One plate a year carries about 2.5 kg of electronics in a small boat and must lift out, fully wired, through a hatch of 400 x 490 mm. From the plate's middle, forward and sideways, it lies on two rails at ±190 mm, with M4 threads at -145 and 130 mm, 4 mm pins at -125 mm and lifting eyes with 20 mm shoulders at -180 and 170 mm; two battery packs fill the space from -185 to -119 mm, ±79 mm wide, and are drawn up past it. A 1.1 kg computer hangs below by four M4 threads on 110 x 138 mm about (105, 0), with its plugs on the after face at 30 mm, and two 60 mm fans at (-50, ±105) blow upward onto hot parts, in damp air.

The plate is mostly outline and holes, so it is routed from 6 mm ABS, which insulates and takes thread-forming screws; the small holes are drilled. A laser would melt and char ABS this thick, and the fumes contain hydrogen cyanide. The inner corners have a radius of 6 mm, which a 6 mm cutter follows easily.

At 380 x 450 mm it passes the hatch. A notch 78 mm deep and 200 mm wide lets the packs out past it, and corner notches of 35 x 57 mm clear the eyes. The pins and screws lie unevenly along the rails, so it fits one way round only.

A slot 36 x 130 mm just behind the computer lets leads and fingers reach its plugs. Two 57 mm holes pass the fans' air. The computer's screws are countersunk, which leaves the top free for other units.

With all 25 N in the middle of the 380 mm span, the moment is 2.4 N m. The section through notch and slot is 266 x 6 mm: 1.5 MPa.

CAD program (CadQuery, mm):

```python
"""Tray. Notched aft so that the packs lift out past it, and at its corners for the lifting eyes; leads and fingers reach the computer by its slot."""

import cadquery as cq

SIDES = (1, -1)  # port, starboard
CLEAR = {3: 3.4, 4: 4.5}  # clearance holes for screws
PILOT = 2.4  # for the 2.9 and 3 mm thread-forming screws
FRAME_T = 6
CROSS_FRAMES = (526, 934)
RAIL_X = (sum(CROSS_FRAMES) + FRAME_T) / 2
RAIL_Y = 190
THUMB_X = (-140, 135)
PEG_X = -120
TRAY, TRAY_X, TRAY_CORNER = (380, 450, 6), 738, 6
PACK_NOTCH, EYE_NOTCH, LEAD_SLOT, LEAD_SLOT_AT = (78, 200), (35, 57), (36, 130), 4
DRIVE_Y = -105
COMPUTER = (105, 0)  # under the tray
UNITS = {  # place and size
    "Network switch": ((62, 105), (64, 96)),
    "Lidar interface": ((140, 95), (64, 64)),
    "Radio": ((-40, 192), (100, 40)),
    "Inertial unit": ((160, -30), (46, 44)),
    "Receiver": ((-155, 138), (40, 28)),
    "Radio stop": ((-45, 0), (30, 20)),
    "Main switch": ((-62, -185), (48, 48)),
    "Relay": ((62, -185), (44, 44)),
    "Fuse block": ((85, DRIVE_Y), (50, 76)),
}
EAR = 10
COMPUTER_HOLES = (110, 138)
FAN_X = -50
FAN_PITCH, FAN_BORE = 50, 57
FANS = [(FAN_X, DRIVE_Y), (FAN_X, -DRIVE_Y)]  # they blow up through the tray, into the heat spreader and onto the power board
SPREADER_HOLES = (60, 73)
BOARD_EDGE = 4
BOARDS = {  # place and size
    "Power board": ((FAN_X, 110), (100, 70)),
    "Control board": ((80, 0), (96, 60)),
}
SUNK_HEAD = 8.96  # across


def grid(place, width, length):
    """The corners of a rectangle about a place."""
    x, y = place
    return [(x + i * width / 2, y + j * length / 2) for i in SIDES for j in SIDES]


THUMB_HOLES = [(RAIL_X - TRAY_X + x, side * RAIL_Y) for side in SIDES for x in THUMB_X]
PEG_HOLES = [(RAIL_X - TRAY_X + PEG_X, side * RAIL_Y) for side in SIDES]
EAR_HOLES = [(x, y + side * (length + EAR) / 2) for (x, y), (_, length) in UNITS.values() for side in SIDES]
PLATE_HOLES = grid(FANS[0], *SPREADER_HOLES)
FAN_HOLES = [(x + side * FAN_PITCH / 2, y - side * FAN_PITCH / 2) for x, y in FANS for side in SIDES]
COMPUTER_SCREWS = grid(COMPUTER, *COMPUTER_HOLES)
POST_HOLES = [hole for place, size in BOARDS.values() for hole in grid(place, *(s - 2 * BOARD_EDGE for s in size))]

tray = (
    cq.Workplane("XY")
    .box(*TRAY, centered=(True, True, False))
    .pushPoints([(-TRAY[0] / 2, 0)])
    .rect(2 * PACK_NOTCH[0], PACK_NOTCH[1])
    .cutThruAll()
    .pushPoints(grid((0, 0), *TRAY[:2]))
    .rect(2 * EYE_NOTCH[0], 2 * EYE_NOTCH[1])
    .cutThruAll()
    .pushPoints([(LEAD_SLOT_AT, 0)])
    .rect(*LEAD_SLOT)
    .cutThruAll()
    .edges("|Z")
    .fillet(TRAY_CORNER)
)

# What the router cuts, and what is drilled
tray = (
    tray.faces(">Z")
    .workplane(origin=(0, 0, TRAY[2]))
    .pushPoints(FANS)
    .hole(FAN_BORE)
    .pushPoints(THUMB_HOLES + PEG_HOLES)
    .hole(CLEAR[4])
    .pushPoints(POST_HOLES)
    .hole(CLEAR[3])
    .pushPoints(EAR_HOLES + PLATE_HOLES + FAN_HOLES)
    .hole(PILOT)
    .pushPoints(COMPUTER_SCREWS)
    .cskHole(CLEAR[4], SUNK_HEAD, 90)
)

result = tray
```
